- Stiffens the thin steel back of a stone saw's blade hood, which is bolted to the head along a bar low on its back and at two points near its middle.
- The rib stands upright, 260 to one side of the hood's middle. Its foot rests on a level bar, 40 deep, that runs across the hood's back.
- From the top of that bar to the hood's top edge is 532.
- The hood weighs about 55 kg, and its weight acts 70 ahead of the back. Two ribs share it.
- When the head rises, the hood's back passes the saw's guides, which lie 57 behind it.
- Spray, slurry and vibration from the cut.
- 120 a year.

The hood wants to nod forward about its bar, with 540 N × 70 mm = 38 N m in all. A rib on edge resists this best for its weight, so I use S235 flat bar, 40 × 8, welded with its narrow side to the sheet.

The depth of 40 matches the bar, so the rib's foot lands on the bar's full depth and can be welded there. It also leaves 17 clear of the guides when the head is up. Even without help from the two middle points, half of the moment gives about 9 MPa in the rib alone, so what counts is stiffness against drumming.

At 520 long it ends 12 below the hood's top edge, which supports nearly the whole height and stays clear of the edge, where the hood's rim is welded on. Both ends are square saw cuts, and there are no holes.

The part in CadQuery (millimetres):

```python
"""Back rib. Its y is up from its foot on the bar, its z runs to the front and is 0 at the hood's back, and x = 0 is the rib's own middle."""

import cadquery as cq

SOLE_Y = (-320, 335)
HOOD_BACK = -360
BACK_RIB_T = 8
BACK_RIB_L = 520

HOOD_BAR_T = SOLE_Y[0] - HOOD_BACK

rib = (
    cq.Workplane("XY")
    .rect(BACK_RIB_T, BACK_RIB_L)
    .extrude(-HOOD_BAR_T)
    .translate((0, BACK_RIB_L / 2, 0))
)

result = rib
```
